Spray gun, hose connection at the foot of the handle. The painter screws his air hose on and off here, often daily and with a spanner, and the aluminium handle must not wear from it.

Handle side: a flat machined face on a boss 16 mm across, with an M12 x 1 female thread 11.5 mm deep, leading to an 8.5 mm airway. The joint is made once, with sealant.

Hose side: the standard G1/4 union, so a male G1/4 thread (13.16 mm, 19 threads an inch) with a 60° inner cone, 10.4 mm across at the mouth.

The gun's jets add up to 18 mm², and this connection should not throttle them. Pressure is 3.5 bar in use, 12 bar at worst. The air may be damp. Keep it short, as it adds to the gun's height. 20,000 a year.

A separate brass fitting takes the wear and can be renewed. It is turned from 9/16 inch hexagon bar in C360, so the spanner's flats need no milling, and nickel-plated against damp and knocks.

The M12 end is 10 mm long and stops short of the end of the thread in the handle, so the hexagon's face seats on the boss. An undercut lets the thread finish before the shoulder. The hexagon is 14.3 mm across flats and only 5 mm high, enough to hold with a spanner while the hose is turned. The G1/4 end is 10.5 mm long, with its own undercut.

The bore is 6.8 mm, or 36 mm², twice the area of the jets. It still leaves 1.9 mm of wall at the 10.6 mm undercut, the thinnest place on the handle side. At the mouth it opens in the 60° cone to 10.4 mm, where the hose's nose seals metal on metal.

The part in FreeCAD (millimetres):

```python
"""Air nipple."""

import FreeCAD as App
import Part
from FreeCAD import Vector
from math import cos, radians, sin, tan


def stepped(start, *lands):
    """The profile (radius, z) of a turned piece, from lands (diameter, end, chamfer at its start, chamfer at its end)."""
    points = []
    for d, stop, first, last in lands:
        points += [(d / 2 - first, start), (d / 2, start + first), (d / 2, stop - last), (d / 2 - last, stop)]
        start = stop
    return list(dict.fromkeys((round(r, 3), round(z, 3)) for r, z in points))


def relief(thread, shoulder):
    """The undercut (diameter, start, end) between a male thread (diameter, pitch, start, end) and its shoulder."""
    d, pitch, start, end = thread
    near = min(start, end, key=lambda z: abs(z - shoulder))
    return (round(d - 1.4 * pitch, 1), *sorted([near, shoulder]))


CONE = tan(radians(60))
LEAD = 0.7
FINE = 1
FITTING_M = 12
HEX_916 = 14.287
NIPPLE_IN, NIPPLE_HEX, NIPPLE_OUT, NIPPLE_D, NIPPLE_MOUTH = -10, 5, 15.5, 6.8, 10.4
NIPPLE_THREADS = [(FITTING_M, FINE, NIPPLE_IN, -2), (13.16, 1.337, NIPPLE_HEX + 2, NIPPLE_OUT)]
NIPPLE = stepped(NIPPLE_IN, (FITTING_M, 0, LEAD, 0), (16.6, NIPPLE_HEX, 1.1, 1.1), (NIPPLE_THREADS[1][0], NIPPLE_OUT, 0, 0.9))
NIPPLE_RELIEFS = [relief(NIPPLE_THREADS[0], 0), relief(NIPPLE_THREADS[1], NIPPLE_HEX)]
NIPPLE_BORE = [(NIPPLE_D / 2, NIPPLE_IN), (NIPPLE_D / 2, NIPPLE_OUT - (NIPPLE_MOUTH - NIPPLE_D) / 2 * CONE), (NIPPLE_MOUTH / 2, NIPPLE_OUT)]


def revolved(profile):
    """The solid that a profile sweeps about z."""
    points = [(0, profile[0][1]), *profile, (0, profile[-1][1])]
    wire = Part.makePolygon([Vector(r, 0, z) for r, z in points + points[:1]])
    return Part.Face(wire).revolve(Vector(0, 0, 0), Vector(0, 0, 1), 360)


def hexagon(across, start, stop):
    """A hexagonal bar of that size across flats between two heights."""
    r = across / 2 / cos(radians(30))
    points = [Vector(r * cos(radians(a)), r * sin(radians(a)), start) for a in range(0, 360, 60)]
    return Part.Face(Part.makePolygon(points + points[:1])).extrude(Vector(0, 0, stop - start))


part = revolved(NIPPLE).common(hexagon(HEX_916, NIPPLE_IN, NIPPLE_OUT))

for d, start, stop in NIPPLE_RELIEFS:
    base = Vector(0, 0, start)
    groove = Part.makeCylinder(30, stop - start, base).cut(Part.makeCylinder(d / 2, stop - start, base))
    part = part.cut(groove)

result = part.cut(revolved(NIPPLE_BORE)).removeSplitter()
Part.show(result)
```
